- A coil spring in a blind bore pushes a slide by way of a cross pin. This part passes the force from spring to pin.
- The same part serves three slides, so 1,200 are needed a year.
- Datum: bore axis.
- Bore: 5 mm, in aluminium. A slot up to 3.2 mm wide opens through its wall, where the pin travels.
- Springs: 4.7 mm outside; 3.5, 3.8 and 3.9 mm inside.
- Pins: 2 mm dowels or an M3 screw, square to the bore. The shortest ends only 1 mm past the axis.
- Force: up to 13.7 N; travel up to 25 mm, by hand.
- Length between spring end and pin: at most 3 mm.

A pin that ends just past the axis would push a bare coil on one side and tip it. A solid disc gives the pin a flat to bear on and loads the coil all round.

The disc is 4.8 mm across, 0.1 mm a side less than the bore, so it slides freely yet bridges the 3.2 mm slot. It is 2.5 mm thick, inside the 3 mm allowed, which leaves the rest of the bore to the spring.

A 3.3 mm spigot, 2 mm long, keeps the coil central. It fits the tightest spring, at 3.5 mm inside, with 0.1 mm a side, and so serves all three. Its 0.4 mm chamfer finds the coil when the parts go blind into the bore.

With 1,200 a year and a plain round shape, I turn it from C360 bar and part it off in one chucking. Brass slides well in the aluminium bore, and at 13.7 N it needs no hardening.

The part in FreeCAD (millimetres):

```python
"""Spring cap."""

import FreeCAD as App
import Part
from FreeCAD import Vector

SPRING_BORE = 5
CAP_L = 2.5
CAP_SPIGOT = (3.3, 2)


def turned(points):
    """Half a section, as (radius, z), turned about z."""
    outline = [Vector(x, 0, z) for x, z in points]
    face = Part.Face(Part.makePolygon(outline + outline[:1]))
    return face.revolve(Vector(0, 0, 0), Vector(0, 0, 1), 360)


r, (spigot, long) = SPRING_BORE / 2 - 0.1, CAP_SPIGOT
cap = turned([(0, -long), (spigot / 2 - 0.4, -long), (spigot / 2, 0.4 - long), (spigot / 2, 0), (r, 0), (r, CAP_L), (0, CAP_L)])

result = cap
Part.show(result)
```
